In a robot's gripper an M10 × 1.5 steel screw opens and closes two jaws at once. This part runs on the screw and rocks both.

- Each jaw pivots 38 mm from the screw's axis, one on either side. Its tail ends in a round knuckle, 10 mm in diameter and 16 mm wide, whose middle is 13 mm from the screw's axis, and 13.9 mm at the ends of travel.
- Travel: 6.6 mm back and 6.2 mm forward from the middle. A fixed wall stands 22 mm behind the middle position.
- Force along the screw: 1,400 N in use, and 2,550 N if the motor stalls, shared by the two jaws. The screw then turns with up to 3.3 Nm, and the part must not turn with it.
- Little grease, some dust.
- One per gripper, five a year.

A thread that slides under load on a steel screw wants bronze, so the block is milled from phosphor bronze, 22 × 34 × 20 mm. Its 22 mm of M10 thread has about 338 mm² of flank, so 1,400 N presses with 4 MPa, and a stall with 8 MPa.

A slot on either side takes a jaw's knuckle. It is 10.1 mm wide, so there is hardly any lost motion, and open outward, so the knuckle can move in and out as the jaw swings. Each slot wall is 5.95 mm thick. At a stall, 1,275 N at 6.4 mm above the slot's floor bends it with about 69 MPa.

The slots' floors lie 7.5 mm from the axis, 0.5 mm under the knuckles at mid travel. They come up against the flat width of the knuckles and stop the nut turning. That leaves 2.5 mm between slot and thread.

The model, in FreeCAD:

```python
"""Jaw nut."""

import FreeCAD as App
import Part
from FreeCAD import Vector

JAW_THREAD = 10
KNUCKLE_D = 10
JAW_NUT = (22, 34, 20)

X = Vector(1, 0, 0)


def rounded_block(width, length, height, radius, y=0):
    """A block centred on (0, y, 0), its upright edges rounded."""
    block = Part.makeBox(width, length, height,
                         Vector(-width / 2, y - length / 2, -height / 2))
    upright = [e for e in block.Edges if e.BoundBox.ZLength > height / 2]
    return block.makeFillet(radius, upright)


def make_jaw_nut():
    """The screw runs along x; a slot on +y and one on -y take the jaws' tails."""
    nut = rounded_block(*JAW_NUT, 1.5)
    slots = [rounded_block(KNUCKLE_D + 0.1, 21, JAW_NUT[2] + 2, 3.2, y)
             for y in (-18, 18)]
    bore = Part.makeCylinder(JAW_THREAD / 2, JAW_NUT[0] + 2,
                             Vector(-JAW_NUT[0] / 2 - 1, 0, 0), X)
    return nut.cut(slots + [bore]).removeSplitter()


result = make_jaw_nut()
Part.show(result)
```
